- Up to ten leads, 3 to 6 mm thick, pass through a hollow steel stub on a robot joint and bend over its end as the arm swings through 158°. This part keeps them off the steel.
- Stub, measured from its flange seat: bore Ø72 from 14 to 40 mm, where the stub ends. Behind 14 mm the bore widens to Ø77. The end face is Ø78.8 outside, within a 0.6 mm chamfer.
- A ball bearing of Ø80 bore is slid over the stub's end once this part is in.
- It must go in by hand from the open end, and stay there without tools or loose pieces.
- Inside a sealed arm, with no load but the rubbing leads.
- 600 a year.

Moving leads want a smooth, slippery edge, so I turn the liner from acetal tube. The 3 mm radius at its mouth is what they bend over.

The step in the stub's bore holds it. A barb of Ø72.8 is pressed through the Ø72 bore, a squeeze of about 1%, and springs out behind the step. A lead-in taper starts it. A closed ring can't go in by hand: to squeeze it by 0.4 mm all round takes at least 0.8 kN, which on the 19° taper, with friction of 0.2, means a push of 450 N or more. So eight saw cuts, 1 mm wide, part the barb into fingers. They run from the inner end to 4 mm short of the flange, and their edges are broken, as the leads rub there. Each finger bends for about 9 N, and the push falls to some 40 N. The plunged waist behind the barb is Ø71.8, which leaves a wall of 1.4 mm round a Ø69 passage, and 0.1 mm of play lengthwise.

A 3 mm thick flange stops it at the outer end. I make that Ø79. Ø80 equals the bearing's bore, which leaves no clearance to spare, and the waist's play in the stub lets such a flange stand 0.1 mm proud on one side, where it blocks the bearing. Even off centre, Ø79 clears the bearing by 0.4 mm and still covers the stub's end face.

The model, in CadQuery:

```python
"""Stub liner."""

import cadquery as cq

TURRET_SEAT = 61
CHEEK_BEARING = (80, 110, 16)
BEARING_FLOOR = 99

STUB_BORE = 72
STUB_LEDGE = 14
STUB_BEARING = BEARING_FLOOR - CHEEK_BEARING[2] - TURRET_SEAT
STUB_END = STUB_BEARING + CHEEK_BEARING[2] + 2
LINER_BARB, LINER_BORE = STUB_BORE / 2 + 0.4, STUB_BORE / 2 - 1.5
LINER_FLANGE = CHEEK_BEARING[0] / 2 - 0.5  # the bearing is slid over it
SAW_CUTS, SAW_WIDTH, SAW_END = 8, 1, STUB_END - 4  # they part the barb into fingers; their edges are broken
LINER = [(LINER_BORE + 0.4, STUB_LEDGE - 3), (LINER_BARB - 0.8, STUB_LEDGE - 3), (LINER_BARB, STUB_LEDGE - 0.7), (LINER_BARB, STUB_END), (LINER_FLANGE, STUB_END), (LINER_FLANGE, STUB_END + 3),
         (LINER_BORE, STUB_END + 3), (LINER_BORE, STUB_LEDGE - 2)]
LINER_WAIST = (STUB_BORE - 0.2, STUB_LEDGE - 0.1, STUB_END)


def groove(d, start, end):
    return cq.Workplane("XY").workplane(offset=start).circle(d / 2 + 3).circle(d / 2).extrude(end - start)


saw_cuts = (
    cq.Workplane("XY")
    .polarArray(STUB_BORE / 2, 0, 360, SAW_CUTS)
    .rect(4, SAW_WIDTH)
    .extrude(SAW_END)
)

result = (
    cq.Workplane("XZ")
    .polyline(LINER)
    .close()
    .revolve(360, (0, 0, 0), (0, 1, 0))
    .faces(">Z")
    .edges(cq.selectors.RadiusNthSelector(0))
    .fillet(3)
    .cut(groove(*LINER_WAIST))
    .cut(saw_cuts)
)
```
